The wrist of a palletizing arm hangs in a fork and swings on this shaft. Measured from the fork's middle, the wrist's neck has a 50 H7 bore and reaches 49 mm each way to loose collars. Outside these sit two 32010 taper roller bearings (bore 50, width 20), their small ends outward, with outer faces at ±86. The shaft must clamp bearings, collars and neck into one stack, be tightened with a self-locking KM10 locknut (M50 x 1.5, 11 wide), and slide in from one side. Covers leave a space 73 in diameter out to ±100, and the shaft has to be held against turning while the nut is tightened. The more heavily loaded bearing pushes with about 11 kN standing; allow twice that in a hard stop. We build 300 a year.

The bearings fix the diameter at 50, and bending leaves plenty in hand: 11 kN at 27 mm from the neck gives 297 N m, or 24 MPa, and twice that in a hard stop.

A 56 mm head, 10 thick, bears on one bearing at +86. At its small end a 32010 allows no wider shoulder: a head of 60 would be 4 mm too wide, and the cage would rub on it. The thread at the other end takes the locknut, so one nut clamps the whole stack. The nut's face, about 61, is too wide for the other bearing's cage as well. The locknut's designer is asked to have it turned down to 56 over 4 mm, which leaves 7 mm of its width for the spanner; it mustn't be fitted unturned. A loose ring 4 mm thick under a plain nut won't do instead, since the nut would then end at 86 + 4 + 11 = 101, and the cover leaves room to 100. The long seat is ground to 49.98 so that the shaft slides through, with a relief groove at the head and an undercut before the thread.

A hexagon socket for a 17 mm key, 14 deep, holds the shaft while the nut is turned. It needs no room beyond the head, which ends 4 mm inside the cover. The pilot hole goes 6 mm deeper, for the broach's chips.

The shaft is turned from 42CrMo4, ground, broached and blackened.

The part in FreeCAD (millimetres):

```python
"""Wrist shaft."""

import math
import FreeCAD as App
import Part
from FreeCAD import Vector

FORK_FACE = 98
WRIST_BEARING = (50, 80, 20, 15.5)


def section(points):
    """Half section (radius, z) of a round piece, ready to revolve."""
    return Part.Face(Part.makePolygon([Vector(r, 0, z) for r, z in points + points[:1]]))


def turned(points):
    return section(points).revolve(Vector(0, 0, 0), Vector(0, 0, 1), 360)


def point_of(d):
    """Length of a drill's point: carbide drills, and high-speed steel above 25 mm."""
    return d / 2 / math.tan(math.radians((140 if d <= 25 else 118) / 2))


def drilled(d, depth, wide):
    """The room of a drilled hole below z = 0, with a countersink of diameter wide."""
    r = d / 2
    return turned([(0, -depth - point_of(d)), (r, -depth), (r, r - wide / 2), (wide / 2, 0), (0, 0)])


WRIST_COVER_SPIGOT = 12


def shaft(*steps, edge=0.5):
    """Half section of a solid piece from (diameter, from, to) steps, with a chamfer at each end."""
    points = list(dict.fromkeys(p for d, a, b in steps for p in ((d / 2, a), (d / 2, b))))
    (r0, z0), (r1, z1) = points[0], points[-1]
    return [(0, z0), (r0 - edge, z0), (r0, z0 + edge), *points[1:-1], (r1, z1 - edge), (r1 - edge, z1), (0, z1)]


def relieved(d, shoulder, end):
    """The steps of a ground seat, with a relief groove at its shoulder."""
    edge = shoulder + math.copysign(2, end - shoulder)
    return sorted([(d - 0.8, *sorted((shoulder, edge))), (d, *sorted((edge, end)))], key=lambda step: step[1])


WRIST_SEAT = FORK_FACE - WRIST_COVER_SPIGOT
CENTRE_HOLE = [(0, 4 - FORK_FACE), (2.3, -FORK_FACE)]
WRIST_SHAFT = CENTRE_HOLE + shaft(
    (WRIST_BEARING[0], -FORK_FACE, -WRIST_SEAT - 0.5),
    (WRIST_BEARING[0] - 2.5, -WRIST_SEAT - 0.5, -WRIST_SEAT + 3),
    *relieved(WRIST_BEARING[0] - 0.02, WRIST_SEAT, 3 - WRIST_SEAT),
    (56, WRIST_SEAT, FORK_FACE - 2), edge=1)[1:]      # thread M50 x 1.5 for locknut KM10; the head, like the nut's turned face, is 56 to clear the bearing's cage
SHAFT_KEY, SHAFT_SOCKET = 17.1, 14                # a hexagon socket for a key of 17 holds the shaft while the locknut is turned; its pilot hole leaves room for the chips

piece = turned(WRIST_SHAFT)

# socket's pilot hole
pilot = drilled(17.5, SHAFT_SOCKET + 6, 19.8).translated(Vector(0, 0, FORK_FACE - 2))
piece = piece.cut(pilot)

corner = SHAFT_KEY / 2 / math.cos(math.radians(30))
hexagon = Part.makePolygon([
    Vector(corner * math.cos(math.radians(60 * i)), corner * math.sin(math.radians(60 * i)), FORK_FACE - 2)
    for i in range(6)
] + [Vector(corner, 0, FORK_FACE - 2)])
socket = Part.Face(hexagon).extrude(Vector(0, 0, -SHAFT_SOCKET))
piece = piece.cut(socket)

result = piece.removeSplitter()
Part.show(result)
```
